An air cylinder pulls on the tail of a boom through a rod end on a 30 mm pin. The pin is held by two plates whose inner faces are 100 mm apart, while the rod end's ball, in the middle, is only 37 mm wide. Design the piece that fills the space on each side, so that the pin is supported close to the ball and the ball stays central. It is welded to its plate, which extends 35 mm behind the pin's axis. The cylinder pulls with up to 21.1 kN, half of it on each side, and the ball needs a little end play. Two per arm make 80 a year.

Without support between the plates, the pin would be a beam over 100 mm with the pull in its middle. A boss on each plate brings the support to within half a millimetre of the ball, and the span falls to 38 mm. Reckoned the same way, the bending stress in the pin falls from 199 to 76 MPa; the mean shear is 15 MPa.

Each boss is 31 mm long. Two of them and the 37 mm ball add up to 99 mm, which leaves 1 mm of play in all. The outside diameter is 48 mm: a 9 mm wall round the pin, and 11 mm of plate behind the boss for the weld. Over its length, 10.6 kN presses on the pin's bore at 11 MPa.

It is turned from S355 bar, which welds well, with 1 mm chamfers outside. It is drilled undersize at first. The 30 mm bore is reamed after welding, in line through both plates and bosses, because the welds pull them out of line. A small chamfer at one mouth leads the pin in, so the boss that the pin reaches after the ball must be welded with that mouth toward the ball.

The part in OpenSCAD (millimetres):

```openscad
// Tail boss.

$fn = 96;

LEAD_IN = 1;  // chamfers at seats and shaft ends
MOUTH = 0.5;  // at pin holes
LIFT_END_BORE = 30;  // ISO 12240-4, M30 x 2
LIFT_END_BALL_W = 37;
BOOM_W = 100;
EYE_BOSS_D = 48;  // bosses each side of a rod end's ball
EYE_GAP = 1;

TAIL_BOSS_L = (BOOM_W - LIFT_END_BALL_W - EYE_GAP) / 2;


// The profile as (radius, height), with its chamfers.
module half_section(od, bore, long, edge, mouth) {
    polygon([
        [bore / 2, 0],
        [od / 2 - edge, 0],
        [od / 2, edge],
        [od / 2, long - edge],
        [od / 2 - edge, long],
        [bore / 2 + mouth, long],
        [bore / 2, long - mouth]
    ]);
}


rotate_extrude()
    half_section(EYE_BOSS_D, LIFT_END_BORE, TAIL_BOSS_L, LEAD_IN, MOUTH);
```
